In a gripper, a wedge slides up and down between two jaws. When one finger meets the work first, the wedge is pushed sideways, and this fixed piece has to hold it in line. Heights are from the top face of the bottom plate.
- Plate: aluminium, 6.35 mm thick, with a 16 mm reamed hole on the axis. Nothing may stand below its underside.
- Wedge: blind bore 8 mm across and 30 mm deep, open downward. Its mouth moves from 19.9 down to 1.09 mm.
- Jaws: they start 0.05 mm up and keep 5.2 mm from the axis.
- Load: about 720 N at the mouth's highest position, along the jaws, at every pick.
- Trapped air and grease must get out of the bore.
- -30 to 150 °C; 400 needed yearly.

Bending at the root decides this one. The load acts 19 mm above it: 720 x 19 = 13.7 N m, which is 280 MPa in a 7.95 mm shank before any notch effect. It repeats at every pick, so the pin is 420 stainless, turned, hardened and ground, with a 1.2 mm root radius. I expect about 450 MPa there, to be proved in a fatigue test.

The shank has 0.05 mm of play in the wedge. At 36 mm overall the pin stands 29.8 mm above the plate: 9.9 mm is still in the bore at the top of the stroke, and the tip stays clear of the bore's end at the bottom.

The foot is 16.05 mm across and 6 mm high, pressed in by 0.05 mm, about half of which is left at 150 °C. A flat 0.3 mm deep along the shank vents the bore. It faces square to the load, where bending is least.

The model, in CadQuery:

```python
"""Guide pin. A foot that is pressed into the plate, and a shank that runs in the wedge.

z = 0 is the foot's underside, 6.2 mm below the plate's top face when pressed in; the jaws run along y.
"""

import math
import cadquery as cq

LEAD_ANGLE = 30  # of the leads on foot and tip, from the pin's axis
GUIDE_PLAY = 0.05
GUIDE_BORE_D = 8
GUIDE_PIN_D, GUIDE_PIN_L, GUIDE_PIN_LEAD = GUIDE_BORE_D - GUIDE_PLAY, 36, 1
GUIDE_PIN_ROOT_R = 1.2  # ground with the shank: the pin bends here each time one finger touches first
GUIDE_SEAT_D, GUIDE_PRESS = 16, 0.05  # the pin's wide foot spreads side load in the plate, and is still tight at 150 C
GUIDE_FOOT_D, GUIDE_FOOT_H, GUIDE_FOOT_LEAD = GUIDE_SEAT_D + GUIDE_PRESS, 6, 0.4
GUIDE_FLAT, GUIDE_FLAT_FROM = 0.3, GUIDE_FOOT_H + 0.8  # lets air and grease out of the wedge's blind bore; it faces +x, square to the load

lead_slope = math.tan(math.radians(LEAD_ANGLE))
pin = (
    cq.Workplane("XZ")
    .lineTo(GUIDE_FOOT_D / 2 - GUIDE_FOOT_LEAD * lead_slope, 0)
    .lineTo(GUIDE_FOOT_D / 2, GUIDE_FOOT_LEAD)
    .lineTo(GUIDE_FOOT_D / 2, GUIDE_FOOT_H)
    .lineTo(GUIDE_PIN_D / 2 + GUIDE_PIN_ROOT_R, GUIDE_FOOT_H)
    .tangentArcPoint((GUIDE_PIN_D / 2, GUIDE_FOOT_H + GUIDE_PIN_ROOT_R), relative=False)
    .lineTo(GUIDE_PIN_D / 2, GUIDE_PIN_L - GUIDE_PIN_LEAD)
    .lineTo(GUIDE_PIN_D / 2 - GUIDE_PIN_LEAD * lead_slope, GUIDE_PIN_L)
    .lineTo(0, GUIDE_PIN_L)
    .close()
    .revolve(360, (0, 0), (0, 1))
)
flat = (
    cq.Workplane("XY", origin=(GUIDE_PIN_D - GUIDE_FLAT, 0, GUIDE_FLAT_FROM))
    .box(GUIDE_PIN_D, GUIDE_PIN_D, GUIDE_PIN_L, centered=(True, True, False))
)

result = pin.cut(flat)
```
